- Last reduction between a planetary gearbox and a crank shaft that lifts a loaded shuttle or its pallet. Two per shuttle, 600 a year.
- Axial positions in mm from the mounting wall's face, positive away from the motor.
- Gearbox: splined shaft W22 × 1.25 with 16 teeth, from −26 to −4. It should give torque only.
- Ball bearing 6008 (bore 40) from −25.5 to −10.5. Needle bearing, bore 25, from 71 to 87.
- Mate: 36 teeth, module 2.5, 52 wide, from 18 to 70; axes 61 mm apart.
- It goes in from the motor's side. Everything beyond −6.5 must pass a Ø39 bore; before that there is Ø58.
- Torque 160 N m rated, 255 peak, in both directions; grease.

A 3:1 step from 36 teeth leaves 12. So few would be undercut, so I shift the profile by 0.4, which also gives the 61 mm centre distance. The tips are then Ø37 and pass the Ø39 bore.

The root is only Ø25.75, too small for a bore with a keyway. I cut the teeth on their own shaft, turned and hobbed in 16MnCr5 and case-hardened. The tooth force is 160 N m / 15 mm = 10.7 kN, so the teeth use the mate's full 52 mm.

Both bearings sit on the pinion itself, Ø40 at one end and Ø25 at the other, ground in one holding. The gearbox then carries no tooth force. A Ø46 collar locates the 6008.

The spline socket is shaped 22 deep in a bore 26 deep and ends before the neck. The cutter works out to Ø22 and would have nowhere to run out in a plain Ø19.5 bore, so I have the last 4 mm turned out to Ø23. The 3.5 mm wall left there sees 46 MPa in torsion at 160 N m. The neck is Ø25 and solid, 13 long so that the hob can run out. At 160 N m it sees 52 MPa in torsion. The 6008 takes 4.1 kN of the tooth force, 36 mm from the teeth, which adds 96 MPa in bending there. Together that is 132 MPa, and 210 at peak, against a yield of some 590 in the core. A sharp corner between the neck and the Ø30 body would invite fatigue and hardening cracks, so it has a radius of 1 mm. With that, the stress in the corner is about double a plain shaft's at the same place.

CAD program (FreeCAD, mm):

```python
"""Crank pinion. Cut on its own shaft, with z = 0 on the mounting wall's face and +z away from the motor. It runs in a bearing at each end, and the gearbox's spline gives it torque alone."""

import FreeCAD as App
import Part
from FreeCAD import Vector
from math import acos, cos, pi, radians, sin, tan

PLATE = 15
B6008 = (40, 68, 15)
NEEDLE = (25, 33, 16)  # NK25/16
JOURNAL_6008 = round(B6008[0] + 0.01, 2)  # journal to k5
MODULE = 2.5
BACKLASH = 0.15
CRANK_TEETH = 12
CRANK_SHIFT = 0.4
PITCH = pi * MODULE
CRANK_GEAR_W = 52
GEAR_GAP = 3
GEAR_ROOM = CRANK_GEAR_W + 2 * GEAR_GAP
ADAPTER_L = 30
NEEDLE_LIP = 1
PINION_COLLAR, PINION_BODY, PINION_NECK = (46, 3), 30, 13  # the hob runs out over neck and body
NECK_FILLET = 1  # where the neck meets the body, against fatigue and hardening cracks
SIZE_90 = (90, 140, 68, 80, 22, 26, 22)
SPLINES = 16
SPLINE_ROOT = 19.5
SOCKET_DEPTH = 26
SPLINE_RELIEF = 23  # at the socket's end, where the spline's cutter runs out
OUTPUT_SHOULDER = 4


def outline(points):
    return Part.Face(Part.makePolygon(points + points[:1]))


def turned(corners):
    """Revolves (radius, z) corners about z; a third number is that corner's chamfer."""
    points = []
    for k, (r, z, *edge) in enumerate(corners):
        corner = Vector(r, 0, z)
        if edge:
            for n in (corners[k - 1], corners[(k + 1) % len(corners)]):
                points.append(corner + (Vector(n[0], 0, n[1]) - corner).normalize() * edge[0])
        else:
            points.append(corner)
    return outline(points).revolve(Vector(0, 0, 0), Vector(0, 0, 1), 360)


def toothed(teeth, shift=0):
    """Involute outline, 20 degrees, with a tooth on +x."""
    pitch_r = MODULE * teeth / 2
    base_r, tip_r, root_r = pitch_r * cos(radians(20)), pitch_r + MODULE * (1 + shift), pitch_r - MODULE * (1.25 - shift)
    involute = lambda r: tan(acos(min(base_r / r, 1))) - acos(min(base_r / r, 1))
    half = lambda r: (PITCH / 2 + 2 * shift * MODULE * tan(radians(20)) - BACKLASH) / (2 * pitch_r) + involute(pitch_r) - involute(r)
    start_r = max(base_r, root_r + 0.5)
    flank = [(r, half(r)) for r in (start_r, (2 * start_r + tip_r) / 3, tip_r)]
    foot, step = flank[0][1], 2 * pi / teeth
    edges = []
    for k in range(teeth):
        spot = lambda r, a: Vector(r * cos(a + k * step), r * sin(a + k * step), 0)
        edges += [curve.toShape() for curve in (
            Part.LineSegment(spot(root_r, -foot), spot(start_r, -foot)),
            Part.Arc(*[spot(r, -a) for r, a in flank]),
            Part.Arc(spot(tip_r, -flank[2][1]), spot(tip_r, 0), spot(*flank[2])),
            Part.Arc(*[spot(r, a) for r, a in reversed(flank)]),
            Part.LineSegment(spot(start_r, foot), spot(root_r, foot)),
            Part.Arc(spot(root_r, foot), spot(root_r, step / 2), spot(root_r, step - foot)),
        )]
    return Part.Face(Part.Wire(edges))


def spline_corners(z, play=0):
    """The outline of the gearbox's spline, with a tooth on +x. Its flanks are drawn straight, but are cut as involutes to DIN 5480."""
    step, root, tip = 2 * pi / SPLINES, SPLINE_ROOT / 2 - play, SIZE_90[4] / 2 - play
    return [Vector(r * cos((k + share) * step), r * sin((k + share) * step), z) for k in range(SPLINES) for r, share in ((root, -1 / 3), (tip, -1 / 6), (tip, 1 / 6), (root, 1 / 3))]


PINION_START = OUTPUT_SHOULDER + 0.5 - ADAPTER_L
PINION_TEETH_AT, PINION_JOURNAL, PINION_REACH = PLATE + GEAR_GAP, NEEDLE[0] - 0.03, 2 * PLATE + GEAR_ROOM - NEEDLE_LIP

seat, collar, neck, journal = JOURNAL_6008 / 2, PINION_START + B6008[2], NEEDLE[0] / 2, PINION_JOURNAL / 2
part = turned([(0, PINION_START), (seat, PINION_START, 0.5), (seat, collar), (PINION_COLLAR[0] / 2, collar), (PINION_COLLAR[0] / 2, collar + PINION_COLLAR[1]),
               (PINION_BODY / 2, collar + PINION_COLLAR[1]), (PINION_BODY / 2, PINION_TEETH_AT - PINION_NECK), (neck, PINION_TEETH_AT - PINION_NECK),
               (neck, PINION_TEETH_AT), (journal, PINION_TEETH_AT), (journal, PINION_REACH, 1), (0, PINION_REACH)])
root = Vector(0, 0, PINION_TEETH_AT - PINION_NECK)
part = part.makeFillet(NECK_FILLET, [edge for edge in part.Edges if isinstance(edge.Curve, Part.Circle)
                                     and edge.Curve.Center.distanceToPoint(root) < 1e-6 and edge.Curve.Radius < PINION_BODY / 2 - 1])

gear = toothed(CRANK_TEETH, CRANK_SHIFT).extrude(Vector(0, 0, CRANK_GEAR_W))
gear.translate(Vector(0, 0, PINION_TEETH_AT))
part = part.fuse(gear).removeSplitter()

part = part.cut(Part.makeCylinder(SPLINE_ROOT / 2, SOCKET_DEPTH, Vector(0, 0, PINION_START)))
part = part.cut(Part.makeCylinder(SPLINE_RELIEF / 2, SOCKET_DEPTH - SIZE_90[6], Vector(0, 0, PINION_START + SIZE_90[6])))
part = part.cut(outline(spline_corners(PINION_START)).extrude(Vector(0, 0, SIZE_90[6])))

result = part.removeSplitter()
Part.show(result)
```
